Under the stop paddle of a robotic mower, one part must hold the paddle's hinge pin and end its upward travel. The datum is the axis of an M12 switch on the floor of a wet pocket, with y toward the hinge and z up: the 3 mm hinge pin lies at (35, 15), a second 3 mm pin fixed in the paddle rests at (−22, 12), and two springs that lift the paddle with 3 N in all stand round 5 mm pegs at x = ±16. The paddle swings 3.5° down until the pocket's floor stops it, and its hollow tail leaves 54 mm of width at the hinge. The switch's nut clamps the part to the floor; 1,000 a year are wanted.

The pocket is wet, the forces are small and the two pins must stay parallel. A single sheet of stainless 304, 1.5 mm thick, laser-cut and bent, does this without a tool of its own.

The web lies on the floor under the switch, whose nut clamps it. Two holes fit over the spring pegs and keep it from turning. The springs stand on the steel.

Four ears rise from the web, 52 mm apart outside, so that the rear pair fits in the paddle's tail. That pair holds the hinge pin in 3.25 mm holes. The front pair has 7 mm holes, and the springs hold the rest pin against their tops. Pressing lowers that pin by 57 × sin 3.5° = 3.5 mm, and the hole allows 4, so the pocket's floor ends the stroke and not the ear.

Between the ears the web is narrower, which lets each ear bend without tearing.

CAD program (CadQuery, mm):

```python
"""Stop bracket.

The switch's axis lies at x = 0, y = -358, and the pocket's floor at z = 0. Heights in STOP_PIVOT and STOP_REST count from the ground, STOP_FLOOR below that floor.
"""

import cadquery as cq

STOP_FLOOR = 338
STOP_PIVOT = (-323, 353)
STOP_REST = (-380, 350)
STOP_REST_D = 7
STOP_SWITCH = (0, -358)
STOP_SPRINGS = [(16, -358), (-16, -358)]
STOP_EAR = 26
STOP_SHEET = 1.5


def channel(half, thick, front, rear, top):
    """Sheet bent to a U, from y = front to rear. The web lies on z = 0 between x = -half and half; each leg rises to top from a bend of radius thick."""
    root = 2 * thick
    return (
        cq.Workplane("XZ", origin=(0, rear, 0))
        .moveTo(-half, top)
        .lineTo(-half, root)
        .tangentArcPoint((root, -root))
        .lineTo(half - root, 0)
        .tangentArcPoint((root, root))
        .lineTo(half, top)
        .lineTo(half - thick, top)
        .lineTo(half - thick, root)
        .tangentArcPoint((-thick, -thick))
        .lineTo(root - half, thick)
        .tangentArcPoint((-thick, thick))
        .lineTo(thick - half, top)
        .close()
        .extrude(rear - front)
    )


STOP_EYES = [(STOP_REST_D, (STOP_REST[0], STOP_REST[1] + 1.5 - STOP_REST_D / 2 - STOP_FLOOR)), (3.25, (STOP_PIVOT[0], STOP_PIVOT[1] - STOP_FLOOR))]
STOP_FEET = [(STOP_REST[0] - 6, STOP_REST[0] + 6), (STOP_PIVOT[0] - 4, STOP_PIVOT[0] + 4)]

# The web reaches the bends only along the feet, and is relieved between them
start, end = STOP_FEET[0][1], STOP_FEET[1][0]
result = (
    cq.Workplane("XY", origin=(0, (start + end) / 2, 0))
    .box(2 * (STOP_EAR - 3.2 * STOP_SHEET), end - start, STOP_SHEET, centered=(True, True, False))
)

# Legs with a round end about each eye
for (d, (y, z)), (front, rear) in zip(STOP_EYES, STOP_FEET):
    r = rear - y
    ears = channel(STOP_EAR, STOP_SHEET, front, rear, z + r).edges("|X and >Z").fillet(r - 0.5)
    eye = cq.Workplane("YZ").center(y, z).circle(d / 2).extrude(STOP_EAR + 1, both=True)
    result = result.union(ears.cut(eye))

# Holes for the switch and the springs
holes = (
    cq.Workplane("XY", origin=(0, 0, -1))
    .pushPoints([STOP_SWITCH])
    .circle(12.2 / 2)
    .extrude(STOP_SHEET + 2)
    .pushPoints(STOP_SPRINGS)
    .circle(5.2 / 2)
    .extrude(STOP_SHEET + 2)
)
result = result.cut(holes)
```
